- This gear drives the output of a micro servo and carries the highest tooth load in it.
- It turns on a fixed steel pin of 0.92 mm. Heights from the deck: gear below ends at 2.35, cover's pad above at 6.65.
- Driver: 9 teeth, module 0.24, 25°, tips 2.83 mm, up to 4.15. The driver's own wheel ends at 2.20. Reduction 3:1.
- Output wheel: 21 teeth, module 0.3, 25°, tips 6.75 mm, from 4.20 to 6.60. Reduction 21:8.
- Both mates at 4.4 mm centres, ±0.055.
- Stall, for seconds at a time: 22 N on the output mesh, 8.8 N from the driver.
- Humid air. Mass counts: the whole servo is to weigh 4.3 g.
- 300,000 a year.

An eight-tooth pinion has to pass 22 N. Over its 2.4 mm face at module 0.3 that is 30 MPa before the form factor, and about 90 at the root with the load at the tip. Plain nylon yields near 45 when damp. Steel would carry it but is over five times as dense, so I use nylon with 30% glass, good for about 110 MPa when damp.

A bore formed in the mould would put a weld line across the thin rim behind its core. The blank is therefore moulded solid from a gate on the axis, and the 0.95 mm bore is drilled afterwards, located on the teeth. That leaves 0.45 mm under the roots and 0.03 of play on the pin. The bore is chamfered at the top.

The 27-tooth wheel is 1.6 mm wide and stops 0.2 below the output wheel. The gear is 4.2 mm tall, with 0.05 at each end. A shallow recess surrounds the pinion.

CAD program (build123d, mm):

```python
"""Fourth gear. Z = 0 is the wheel's lower face, 2.4 above the deck."""

import math
from collections import namedtuple
from build123d import *

LEAD_IN = 0.15
MAIN_CENTRES = 4.4
FIRST_CENTRES, MOTOR_CENTRES = 4.1, 3.22  # of two other meshes in the servo; this gear has no part in them
TIP_CLEARANCE = 0.09  # with the backlash, it keeps each mesh free at the closest centres and with damp nylon
ROOT_ROUND = 0.5  # in modules; the round root of a wheel reaches so high
Mesh = namedtuple("Mesh", "module pressure_angle pinion wheel pinion_tip wheel_tip centres shift backlash relief", defaults=[0])
MESHES = [
    Mesh(0.14, 22.5, 10, 36, 1.76, 5.16, MOTOR_CENTRES, 0.55, 0.07),
    Mesh(0.2, 20, 9, 32, 2.3, 6.6, FIRST_CENTRES, 0.4, 0.07, relief=0.02),
    Mesh(0.2, 20, 10, 34, 2.5, 6.95, MAIN_CENTRES, 0.35, 0.08, relief=0.03),
    Mesh(0.24, 25, 9, 27, 2.83, 6.85, MAIN_CENTRES, 0.7, 0.08),
    Mesh(0.3, 25, 8, 21, 3.15, 6.75, MAIN_CENTRES, 0.4, 0.08, relief=0.01),
]
GEAR4_FACES = (2.4, 4)
OUTPUT_FACES = (4.2, 6.6)
GEAR4_TOP = OUTPUT_FACES[1]
GEAR4_RECESS_D = 5.2
GEAR4_RECESS_H = 0.15
GEAR4_BORE = 0.95
UP = (Align.CENTER, Align.CENTER, Align.MIN)


def polar(radius, degrees, centre=(0, 0)):
    return (centre[0] + radius * math.cos(math.radians(degrees)), centre[1] + radius * math.sin(math.radians(degrees)))


def involute(angle):
    return math.tan(angle) - angle


def toothed(mesh, teeth, shift, tip_d, root_d, root_round=0):
    """Outline of an involute spur gear with a tooth on +x and fully round roots."""
    module, backlash, alpha, pitch = mesh.module, mesh.backlash, math.radians(mesh.pressure_angle), 360 / teeth
    base, root, tip = module * teeth / 2 * math.cos(alpha), root_d / 2, tip_d / 2
    at_base = (math.pi / 2 + 2 * shift * math.tan(alpha) - backlash / 2 / module) / teeth + involute(alpha)
    start = max(base, root + root_round * module)
    flank = [(r, math.degrees(at_base - involute(math.acos(base / r)))) for r in (start + (tip - start) * (k / 4) ** 1.5 for k in range(5))]
    foot, land = flank[0][1], flank[-1][1]
    with BuildSketch(mode=Mode.PRIVATE) as outline:
        with BuildLine():
            for middle in (k * pitch for k in range(teeth)):
                for side in (-1, 1):
                    Spline([polar(r, middle + side * half) for r, half in flank])
                ThreePointArc(polar(tip, middle - land), polar(tip, middle), polar(tip, middle + land))
                ThreePointArc(polar(start, middle + foot), polar(root, middle + pitch / 2), polar(start, middle + pitch - foot))
        make_face()
    return outline.sketch


def root_against(mesh, mate_tip):
    return 2 * (mesh.centres - TIP_CLEARANCE) - mate_tip


def pinion_outline(mesh):
    return toothed(mesh, mesh.pinion, mesh.shift, mesh.pinion_tip, root_against(mesh, mesh.wheel_tip) - 2 * mesh.relief)


def wheel_outline(mesh):
    """The wheel takes the profile shift that closes the centre distance."""
    alpha, teeth = math.radians(mesh.pressure_angle), mesh.pinion + mesh.wheel
    working = math.acos(mesh.module * teeth / 2 * math.cos(alpha) / mesh.centres)
    shift = (involute(working) - involute(alpha)) * teeth / 2 / math.tan(alpha) - mesh.shift
    return toothed(mesh, mesh.wheel, shift, mesh.wheel_tip, root_against(mesh, mesh.pinion_tip), ROOT_ROUND)


def lead_in(at, z, d, into, size=LEAD_IN):
    """Chamfers the mouth of an upright hole in the part that is being built; into is 1 if the hole runs up from z, -1 if down."""
    with Locations(Plane((*at, z), z_dir=(0, 0, into))):
        Cone(d / 2 + size, d / 2, size, align=UP, mode=Mode.SUBTRACT)


def compound_gear(stage, faces, height, bore):
    """Adds wheel and pinion in one piece to the part that is being built, from the wheel's flat face up."""
    extrude(wheel_outline(MESHES[stage - 1]), faces[1] - faces[0], dir=(0, 0, 1))
    extrude(pinion_outline(MESHES[stage]), height, dir=(0, 0, 1))
    Hole(bore / 2)


height = GEAR4_TOP - GEAR4_FACES[0]
with BuildPart() as gear:
    compound_gear(4, GEAR4_FACES, height, GEAR4_BORE)
    with BuildSketch(Plane.XY.offset(GEAR4_FACES[1] - GEAR4_FACES[0])):
        Circle(GEAR4_RECESS_D / 2)
        add(pinion_outline(MESHES[4]), mode=Mode.SUBTRACT)
    extrude(amount=GEAR4_RECESS_H, dir=(0, 0, -1), mode=Mode.SUBTRACT)
    lead_in((0, 0), height, GEAR4_BORE, -1)

result = gear.part
```
